Design the front half of a robot fingertip's shell. Inside is a force sensor that reads correctly only if the shell touches its cap and nothing else. Datum is the end joint: x across, y back, z to the tip.

The cap is 20 mm across from z = 13.6 to 28, then a 7 mm nose runs from z = 29.5 to 36, with a cross hole along y at z = 33.5. Two 2 mm dowels on the x axis at z = 22.5 end at x = ±12.5. A 20 mm flange at z = 11 to 13 belongs to the joint, and so does a hub of 10.4 mm radius at x = -10 to 1.5, below z = 6.5.

The link below swings 90 degrees to the front, where its covers then reach z = 12.2. Its cheeks, of 10.5 mm radius, fill x = -14 to -11.3 and 10.4 to 14; between them are an arm at x = 2.3 to 4.8 and a rod at x = -6.6 to -4.1. Its covers end 12.7 mm from the axis. The rear half meets yours at y = 0. A replaceable grip pad covers the front above z = 14. Loads are 7 N, in a knock 30 N. 120 a year.

The sensor sets the rule: a close fit on the cap and air everywhere else. The bore is 0.1 mm clear of the cap's body and 0.02 mm clear of the nose. The two halves stand 0.6 mm apart at their seam, so one 2.2 mm screw through the nose clamps them on it before they meet. A finer seam of 0.2 mm would leave each half 0.08 mm for error, and the print can be 0.25 mm out. Of the 0.6 mm, closing on the nose takes 0.04 and two prints at their worst take 0.5, so 0.06 mm stays open; the seam is kept free of paint. The rear half's edge lies 0.1 mm behind y = 0, and mine 0.5 mm in front of it. Half-grooves in the seam take the dowels and stop the shell from turning.

Round the joint the shell is a barrel of 12 mm radius, 0.7 mm inside the link's covers. Slots with the same 0.7 mm pass the cheeks, the arm and the rod, and the joint's flange has as much room round its rim, but only 0.5 mm above it; the hub has 0.6 mm. That allows for printing error and some give under load. In PA12 it does not allow for a push on the barrel: 7 N at the joint's height bends the 1 mm wall in front by 1 mm or more, on to the hub, and the side walls as far, on to the cheeks, and the sensor then reads low. Forces on the pad are read correctly, forces there are not. Between hub and covers there is no room for a thicker wall, so this half must be made of aluminium, 40 times as stiff: the same push then bends it by less than 0.05 mm, and a knock by less than 0.2 mm.

The screw's head sits under the pad, which hides it and is peeled off to reach it. The pad's recess is 1.3 mm deep and leaves about 2 to 3 mm of wall in front of the cap. With so many inner slots I sinter this half, from aluminium powder and not from PA12, then paint it with its seats masked.

CAD program (CadQuery, mm):

```python
"""Tip front. The pad hides its screw, and is peeled off and renewed to reach it."""

import math
import cadquery as cq

CONTACT = 29.5
SIDES = (-1, 1)
DOWEL = (2, 6)
SIGNAL_FILM = 0.1
FRAME_HALF = 14
FRAME_R = 10.5
CHEEK_X = (12.5, 14)
CHEEK_BOSS = (9, 11.3)
ARM_X = (2.3, 4.8)
ARM_HALF = 5
ROD_X = (-6.6, -4.1)
HUB_FLANGE = (11, 13)
HALL_BOARD = (19, 0.8)
SENSOR_D = 20
SENSOR_Z = 13.5
NOSE_D = 7
NOSE_END = 36
NOSE_SCREW_Z = 33.5
CAP_DOWEL_Z, CAP_DOWEL_END = 22.5, 12.5                         # two dowels in the shells' seam clock them
PAD = 1.3
GAP = 0.3
SEAM = 0.5                                                      # from y = 0 to this half's edge; the rear half's lies 0.1 behind, and both can be 0.25 out
TIP_GAP = 0.7                                                   # the tip's shells float on the sensor: 0.25 for the print, 0.1 for their seat, and 0.35 to spare
TIP_ROWS = [(-13, 16, -12.3, 14, 1.5, 2.4, 0.2, 1.6), (2, 16, -12.3, 13.8, 1.5, 2.4, 0.2, 1.6), (11, 15.7, -12.7, 12.9, 2.6, 2.4, 0.8, 2.4), (17, 14.7, -14, 12.3, 6, 2.2, 2.2, 4),
            (24, 13.6, -14.4, 11.8, 8, 2, 3.4, 5.2), (31, 12, -13.4, 10.6, 8, 2, 3.6, 5), (36, 9.6, -11, 9.2, 7, 2, 3, 4), (39.2, 6.8, -7.4, 8, 5, 1.8, 2, 2.5),
            (40.5, 4.2, -3.6, 7, 2.6, 1.4, 1, 1.4)]
TIP_PAD_EDGE = [(-10.6, 14), (-10.8, 20), (-10, 26), (-7.8, 31.5), (-4, 36), (0, 38.4), (2.6, 39.8), (4.8, 42)]  # y, z
TIP_PAD_END = (3.2, 12)                                                            # over the tip the pad runs on to the rear half, and ends there in an arch: y and radius
TIP_CHIN = 13                                                                      # up to here the tip's front is flat, and stays 0.75 off the middle link at full bend
TIP_BARREL_R = 12


def span(pair):
    return pair[1] - pair[0]


def middle(pair):
    return sum(pair) / 2


def block(x, y, z):
    return cq.Workplane(origin=(middle(x), middle(y), middle(z))).box(abs(span(x)), abs(span(y)), abs(span(z)))


def barrel(r, x, z=0):
    """A cylinder along x, on a finger joint's axis."""
    return cq.Workplane("YZ", origin=(x[0], 0, z)).circle(r).extrude(span(x))


def post(d, z):
    return cq.Workplane(origin=(0, 0, z[0])).circle(d / 2).extrude(span(z))


def turned(profile):
    """A piece turned about z from (radius, z) points."""
    return cq.Workplane("XZ").polyline(profile).close().revolve(360, (0, 0, 0), (0, 1, 0))


def even(rows, count):
    """Rows at even steps, on curves that pass through the given ones and never overshoot them."""
    steps = [math.hypot(b[0] - a[0], max(abs(v - u) for u, v in zip(a[1:4], b[1:4]))) for a, b in zip(rows, rows[1:])]
    rates = [[(v - u) / h for u, v in zip(a, b)] for a, b, h in zip(rows, rows[1:], steps)]
    slopes = [rates[0], *([2 * p * q / (p + q) if p * q > 0 else 0 for p, q in zip(a, b)] for a, b in zip(rates, rates[1:])), rates[-1]]
    out = []
    for i in range(count):
        s, k = i * sum(steps) / (count - 1), 0
        while k < len(steps) - 1 and s > steps[k]:
            s, k = s - steps[k], k + 1
        t, h = s / steps[k], steps[k]
        out.append([(1 + 2 * t) * (1 - t) ** 2 * a + t * (1 - t) ** 2 * h * p + t * t * (3 - 2 * t) * b + t * t * (t - 1) * h * q
                    for a, b, p, q in zip(rows[k], rows[k + 1], slopes[k], slopes[k + 1])])
    return out


def crowned(z, half, front, back, r_front, r_back, crown_front, crown_back):
    """A finger's section: flat sides, a crowned front and back, round corners."""
    edges, sides = [], []
    for top, r, crown, way in ((front, r_front, crown_front, -1), (back, r_back, crown_back, 1)):
        big = (half ** 2 + crown ** 2) / (2 * crown)
        lean = math.asin((half - r) / (big - r))
        y = top - way * (big - (big - r) * math.cos(lean))
        corner = lambda side, a: (side * (half - r + r * math.sin(a)), y + way * r * math.cos(a), z)
        edges += [cq.Edge.makeThreePointArc(corner(way, math.pi / 2), corner(way, (lean + math.pi / 2) / 2), corner(way, lean)),
                  cq.Edge.makeThreePointArc(corner(way, lean), (0, top, z), corner(-way, lean)),
                  cq.Edge.makeThreePointArc(corner(-way, lean), corner(-way, (lean + math.pi / 2) / 2), corner(-way, math.pi / 2))]
        sides.append(y)
    return cq.Wire.assembleEdges([*edges[:3], cq.Edge.makeLine((half, sides[0], z), (half, sides[1], z)),
                                  *edges[3:], cq.Edge.makeLine((-half, sides[1], z), (-half, sides[0], z))])


def lofted(section, rows, count):
    return cq.Workplane(obj=cq.Solid.makeLoft([section(*row) for row in even(rows, count)]))


def tip_form(wall=0.0):
    sunk = lambda z: z - wall * (1 if z < 0 else max(z - 24, 0) / 16.5)
    return lofted(crowned, [(sunk(z), w - wall * min(w / 12, 1), f + wall * min(w / 12, 1), b - wall, max(rf - wall * min(w / 12, 1), 1), max(rb - wall, 1), cf * 0.9 ** wall, cb * 0.9 ** wall)
                            for z, w, f, b, rf, rb, cf, cb in TIP_ROWS], 14)


WIDE = (-40, 40)


def before_pad_edge():
    """All that lies on the palm side of the tip pad's edge."""
    (low, _), (high, _) = TIP_PAD_EDGE[0], TIP_PAD_EDGE[-1]
    return (
        cq.Workplane("YZ")
        .spline(TIP_PAD_EDGE)
        .lineTo(high, 50)
        .lineTo(-25, 50)
        .lineTo(-25, 0)
        .lineTo(low, 0)
        .close()
        .extrude(WIDE[1], both=True)
    )


def tip_pad_room():
    end, r = TIP_PAD_END
    z = TIP_PAD_EDGE[0][1]
    arch = (
        cq.Workplane(origin=(0, end - r, z))
        .circle(r)
        .extrude(WIDE[1])
        .union(block(WIDE, (end - 2.5 * r, end - r / 2), (z, z + WIDE[1])))
    )
    return before_pad_edge().intersect(arch).cut(tip_form(PAD))


def tip_sleeve():
    """Touches only the sensor's cap, and stays TIP_GAP off the middle link."""
    inner, chin, room, reach = TIP_BARREL_R - 1, 0.05 - TIP_BARREL_R, FRAME_HALF + TIP_GAP, FRAME_R + TIP_GAP
    wider = lambda x: (x[0] - TIP_GAP, x[1] + TIP_GAP)

    outline = (
        cq.Workplane("YZ")
        .polyline([(chin, 0), (0, 0), (0, 0.5), (20, 0.5), (20, 50), (-25, 50), (-25, TIP_CHIN + 0.4), (chin, TIP_CHIN)])
        .close()
        .extrude(20, both=True)
        .union(barrel(TIP_BARREL_R, (-20, 20)))
    )
    below = (
        cq.Workplane("YZ")
        .polyline([(0, 0), (-14, -8), (-14, -20), (14, -20), (14, -4.4)])
        .close()
        .extrude(room, both=True)
    )
    hollow = (
        barrel(inner, (-room, room))
        .union(block((-room, room), (-inner + 0.1, 3), (0, reach)))
        .union(below)
    )
    sleeve = tip_form().intersect(outline).cut(hollow)

    for side in SIDES:
        sleeve = sleeve.cut(barrel(reach, (side * (CHEEK_X[0] - TIP_GAP), side * room)))
    for x, top in (((-FRAME_HALF, -CHEEK_BOSS[1]), reach), ((HALL_BOARD_X, FRAME_HALF), reach), (ARM_X, ARM_HALF + TIP_GAP), (ROD_X, 2)):
        sleeve = sleeve.cut(block(wider(x), (-20, 0), (-20, top)))  # slots for the cheeks, the drive arm and the rod

    sensor = turned([(0, SENSOR_Z - 1), (SENSOR_D / 2 + 0.1, SENSOR_Z - 1), (SENSOR_D / 2 + 0.1, CONTACT - 1.45), (SENSOR_D / 2 - 1.45, CONTACT + 0.1), (NOSE_D / 2 + 0.02, CONTACT + 0.1),
                     (NOSE_D / 2 + 0.02, NOSE_END + 0.3), (0, NOSE_END + 0.3)])
    nose_screw = cq.Workplane("XZ", origin=(0, -5, NOSE_SCREW_Z))  # under the pad
    return (
        sleeve
        .cut(barrel(DOWEL[0] / 2, [s * (CAP_DOWEL_END + GAP) for s in SIDES], CAP_DOWEL_Z))
        .cut(post(SENSOR_D + 2 * TIP_GAP, (HUB_FLANGE[0] - TIP_GAP, SENSOR_Z)))  # free of the flange, so that all load passes the sensor
        .cut(sensor)
        .cut(tip_pad_room())
        .cut(nose_screw.circle(2.4 / 2).extrude(-5))
        .cut(nose_screw.circle(4.5 / 2).extrude(15))
    )


HALL_BOARD_X = CHEEK_BOSS[1] - SIGNAL_FILM - HALL_BOARD[1]
whole = tip_sleeve()

result = whole.intersect(block(WIDE, (-40, -SEAM), (-40, 60)))
```
